One side of a robot's forearm holds a belt drive that must be kept free of spatter and grinding dust. The cover sits on a flat milled rim with eight M4 threads. From the wrist's axis they lie at (−427, 45), (−287, 68), (−139, 52), (37, 34), (37, −35), (−139, −27), (−286, −32) and (−405, −46) mm, and the rim's edge runs about 7 to 9 mm outside them. The pulleys stand up to 7.2 mm above the rim. The cover may stand out by 30 mm at most, so that the arm still enters narrow work. It must survive knocks against the workpiece, and it comes off for belt service. 400 a year.

Hot spatter and knocks speak for metal, and a press tool for a domed sheet isn't worth it at 400 a year. A356, sand cast without cores, needs only a simple pattern.

The cover is a shell with 5 mm walls and 3° draft, about 494 mm long. Its crown rises at most about 27 mm above the rim, inside the 30 allowed, and falls away toward the lower edge. Three shallow grooves are cast into it.

The screws don't bear on the crown. Each goes down a 9 mm counterbore to a seat 8 mm above the rim, on a solid boss. A short M4 screw then does for all eight places, and the heads lie out of the way of knocks.

Only the rim face is milled, which gives liquid gasket an even joint against dust. The holes are drilled at 4.5 mm, and the casting is painted.

CAD program (CadQuery, mm):

```python
"""Near cover.

x runs along the forearm toward the tool, and z up. The wrist's axis, from which the brief measures, is at x = 655, z = 0.
The rim face lies on y = -76, and the crown stands out toward -y.
"""

import math
import cadquery as cq

DRAFT = 3
CLEAR = {3: 3.4, 4: 4.5, 5: 5.5, 6: 6.6, 8: 9, 10: 11}


def bends(points):
    """Each corner (u, v, radius) of a closed outline, with its two directions and its turn (+ where it is convex)."""
    spots = [cq.Vector(u, v) for u, v, _ in points]
    sense = math.copysign(1, sum(a.cross(b).z for a, b in zip(spots, spots[1:] + spots[:1])))
    for p, before, here, after in zip(points, spots[-1:] + spots[:-1], spots, spots[1:] + spots[:1]):
        a, b = (here - before).normalized(), (after - here).normalized()
        yield here, p[2], a, b, sense * math.atan2(a.cross(b).z, a.dot(b)), sense


def inset(points, by):
    """The outline moved inward."""
    out = []
    for here, r, a, b, turn, sense in bends(points):
        p = here + cq.Vector(0, 0, sense).cross(a + b).normalized() * (by / math.cos(turn / 2))
        out.append((p.x, p.y, max(r - math.copysign(1, turn) * by, 1)))
    return out


def outline(points, y):
    """The wire round corners (x, z, radius) at that y."""
    wire = cq.Workplane("XZ", origin=(0, y, 0))
    for i, (here, r, a, b, turn, _) in enumerate(bends(points)):
        reach = r * math.tan(abs(turn) / 2)
        start, end = here - a * reach, here + b * reach
        middle = here + (b - a).normalized() * (r / math.cos(turn / 2) - r)
        wire = wire.lineTo(start.x, start.y) if i else wire.moveTo(start.x, start.y)
        wire = wire.threePointArc((middle.x, middle.y), (end.x, end.y))
    return wire.close().val()


def drafted(points, start, end):
    """The outline at start, drawn in by its draft up to end."""
    far = inset(points, (end - start) * math.tan(math.radians(DRAFT)))
    return cq.Workplane(obj=cq.Solid.makeLoft([outline(points, start), outline(far, end)], True))


def level(profile, z):
    """The y of a profile (y, z) at that z."""
    (y0, z0), (y1, z1) = next(((a, b) for a, b in zip(profile, profile[1:]) if z <= b[1]), profile[-2:])
    return y0 + (y1 - y0) * (z - z0) / (z1 - z0)


FORK_Y = 76
SIDE = [(218, 51, 8), (277, 79, 20), (350, 78, 300), (630, 47, 200), (690, 49, 28), (712, 18, 50), (712, -18, 50), (690, -50, 28), (645, -50, 100), (462, -28, 300),
        (238, -56, 10)]
COVER_SCREWS = [(228, 45), (368, 68), (516, 52), (692, 34), (692, -35), (516, -27), (369, -32), (250, -46)]
COVER_WALL, COVER_SEAT, COVER_TOP, COVER_STOCK = 5, 84, 104, 1.5
CROWN = [(205, 88, 93, 91), (370, 88, 101, 98), (470, 86, 103, 97), (600, 82, 101, 94), (725, 78, 95, 88)]  # x, then y at z = 85, 0 and -60
CREASE = [(325, -68), (371, -31), (403, -9), (435, 8), (466, 16), (505, 17), (586, 11), (725, -1)]  # below it the cover falls away
GROOVE_R, GROOVE_DEPTH = 10, 1.3
GROOVES = [((262, -24), (320, 32)), ((286, -24), (350, 42)), ((310, -24), (380, 47))]


def crown_y(x, z):
    """The height of the cover's crown."""
    top, middle, low = (level([(row[k], row[0]) for row in CROWN], x) for k in (1, 2, 3))
    return middle + z * ((top - middle) * (z + 60) / (85 * 145) + (low - middle) * (z - 85) / (60 * 145))


def roof(less):
    """All that lies so far under the cover's crown and its lower facet."""
    crown = cq.Solid.makeLoft([
        cq.Workplane("YZ", origin=(x, 0, 0))
        .moveTo(top - less, 85)
        .spline([(middle - less, 0), (low - less, -60)], includeCurrent=True)
        .lineTo(40, -60)
        .lineTo(40, 85)
        .close()
        .val()
        for x, top, middle, low in CROWN
    ])
    facet = [(x, crown_y(x, z), z) for x, z in CREASE]
    scoop = cq.Solid.makeLoft([
        cq.Workplane("YZ", origin=(x, 0, 0))
        .polyline([(y - less + 0.22 * (40 - z), 40), (y - less - 0.22 * (75 + z), -75), (140, -75), (140, 40)])
        .close()
        .val()
        for x, y, z in facet
    ])
    return cq.Workplane(obj=crown).cut(cq.Workplane(obj=scoop))


def cover_outside():
    """The cover's outside, drawn toward +y; the part is its mirror image."""
    cover = drafted(SIDE, FORK_Y - COVER_STOCK, 110).intersect(roof(0))
    # the edges where the side walls meet the crown and its facet
    cover = (
        cover.faces().filter(lambda f: abs(f.normalAt().y) < 0.7)
        .edges().filter(lambda e: e.BoundingBox().ymin > FORK_Y)
        .fillet(3)
    )
    for (x0, z0), (x1, z1) in GROOVES:
        points = [cq.Vector(x, crown_y(x, z) + GROOVE_R - GROOVE_DEPTH, z) for x, z in ((x0, z0), ((x0 + x1) / 2, (z0 + z1) / 2), (x1, z1))]
        path = cq.Edge.makeThreePointArc(*points)
        start = cq.Plane(origin=points[0], xDir=path.normal(), normal=path.tangentAt(0))
        cover = cover.cut(cq.Workplane(start).circle(GROOVE_R).sweep(path))
        for p in points[::2]:
            cover = cover.cut(cq.Workplane("XY", origin=p.toTuple()).sphere(GROOVE_R + 0.1))
    return cover


def cover_room():
    """The hollow of the cover, round the bosses of its screws."""
    room = drafted(inset(SIDE, COVER_WALL), FORK_Y - 3, 110).intersect(roof(COVER_WALL))
    for x, z in COVER_SCREWS:
        boss = cq.Solid.makeCone(6, 8, 110 - (FORK_Y - 4), cq.Vector(x, FORK_Y - 4, z), cq.Vector(0, 1, 0))
        room = room.cut(cq.Workplane(obj=boss))
    return room


# the stock that is milled off the rim face
stock = cq.Workplane("XZ", origin=(465, -FORK_Y, 11)).rect(540, 182).extrude(-4)

result = (
    cover_outside()
    .cut(cover_room())
    .mirror("XZ")
    .cut(stock)
    .copyWorkplane(cq.Workplane("XZ", origin=(0, -COVER_TOP, 0)))
    .pushPoints(COVER_SCREWS)
    .cboreHole(CLEAR[4], 9, COVER_TOP - COVER_SEAT)
)
```
